Wanted is the bracket that carries a camera's tilt motor on the roll motor of a drone's gimbal. Origin: the crossing of roll axis y (forward) and tilt axis x; z is up.

1. The roll motor's turning face looks forward at y -36.
2. The tilt motor's fixed rear face is at x 38; the motor lies on the side towards the origin.
3. Each motor is 28 mm across and has four M2 threads on a 16 mm circle at 45°. Cables pass through both shafts, in bushes that need 7 mm holes.
4. An M3 stop post, 5.5 mm across flats, must stand beside the tilt motor, 13.1 mm forward of the tilt axis and 13.1 mm above it. It keeps the unpowered camera from winding up its cables.
5. Camera and tilt motor, 0.14 kg near the origin, press with 6 N in a hard landing.
6. Yearly need: 150. Outdoor use.

The stop post decides the outline. Its centre is 18.5 mm from the tilt axis, outside the motor, where a plain strip 24 mm wide has no metal. So the strip's end grows an ear, 10 mm wide, with a 3.4 mm hole. The post then clears the motor by a little over 1 mm.

The rest is an L of 2 mm 5052 sheet, laser-cut with its ear and folded once to a 2 mm inside radius. From the outer corner the roll holes lie at 40 mm and the tilt holes at 36 mm.

The weight twists both legs of the L, the upright most: 6 N × 39 mm = 234 N mm. In a 24 × 2 mm strip that is a shear of 3 × 234 / (24 × 4) = 7 MPa, so the sheet needn't be thicker.

The model, in build123d:

```python
"""Roll arm. The origin lies in the L's outer corner, the brief's (40, -36, 0); here x runs towards the roll axis, y up and z forward."""

import math
from build123d import *

M2_CLEAR = 2.2
M3_CLEAR = 3.4
GIMBAL_MOTOR_H = 13
GIMBAL_PCD = 16
YOKE_T, YOKE_W, YOKE_BEND_R, YOKE_CABLE_AT = 2, 24, 2, 12
STOP_R = 18.5
STOP_EAR_D = 10
TILT_STOP_ANGLE = 45
BUSH_D = 7
CRADLE_X = 25
ROLL_ARM_REACH = 36
ROLL_ARM_L = CRADLE_X + GIMBAL_MOTOR_H + YOKE_T


def polar(r, angle):
    return r * math.cos(math.radians(angle)), r * math.sin(math.radians(angle))


GIMBAL_HOLES = [polar(GIMBAL_PCD / 2, a) for a in (45, 135, 225, 315)]
TILT_STOP = polar(STOP_R, TILT_STOP_ANGLE)


def motor_holes():
    with BuildSketch() as holes:
        Circle(BUSH_D / 2)
        with Locations(*GIMBAL_HOLES):
            Circle(M2_CLEAR / 2)
    return holes.sketch


def stop_ear():
    """It carries the tilt stop; the origin lies on the motor's axis, and y points along the strip to its end."""
    with BuildSketch() as ear:
        SlotCenterPoint(Vector(TILT_STOP) / 2, TILT_STOP, STOP_EAR_D)
        with Locations(TILT_STOP):
            Circle(M3_CLEAR / 2, mode=Mode.SUBTRACT)
        Circle(YOKE_W / 2 - 1, mode=Mode.SUBTRACT)
    return ear.sketch


foot = ROLL_ARM_L
upright = ROLL_ARM_REACH
foot_holes = motor_holes()
cable_hole = False
ear = True

with BuildPart() as arm:
    with BuildSketch(Plane.XZ) as side:
        Polygon((0, 0), (foot, 0), (foot, YOKE_T), (YOKE_T, YOKE_T), (YOKE_T, upright), (0, upright), align=None)
        fillet(side.vertices().sort_by_distance((YOKE_T, YOKE_T, 0))[0], YOKE_BEND_R)
        fillet(side.vertices().sort_by_distance((0, 0, 0))[0], YOKE_BEND_R + YOKE_T)
    extrude(amount=YOKE_W / 2, both=True)
    head = Plane((0, 0, upright), (0, 1, 0), (1, 0, 0))
    for plane, holes in ((Plane((foot, 0, 0)), foot_holes), (head, motor_holes())):
        with BuildSketch(plane):
            Circle(YOKE_W / 2)
        extrude(amount=YOKE_T)
        with BuildSketch(plane):
            add(holes)
        extrude(amount=YOKE_T, mode=Mode.SUBTRACT)
    if cable_hole:
        with Locations(Location((0, 0, YOKE_CABLE_AT), (0, 90, 0))):
            Hole(BUSH_D / 2, 2 * YOKE_T)
    if ear:
        with BuildSketch(head):
            add(stop_ear())
        extrude(amount=YOKE_T)

result = arm.part
```
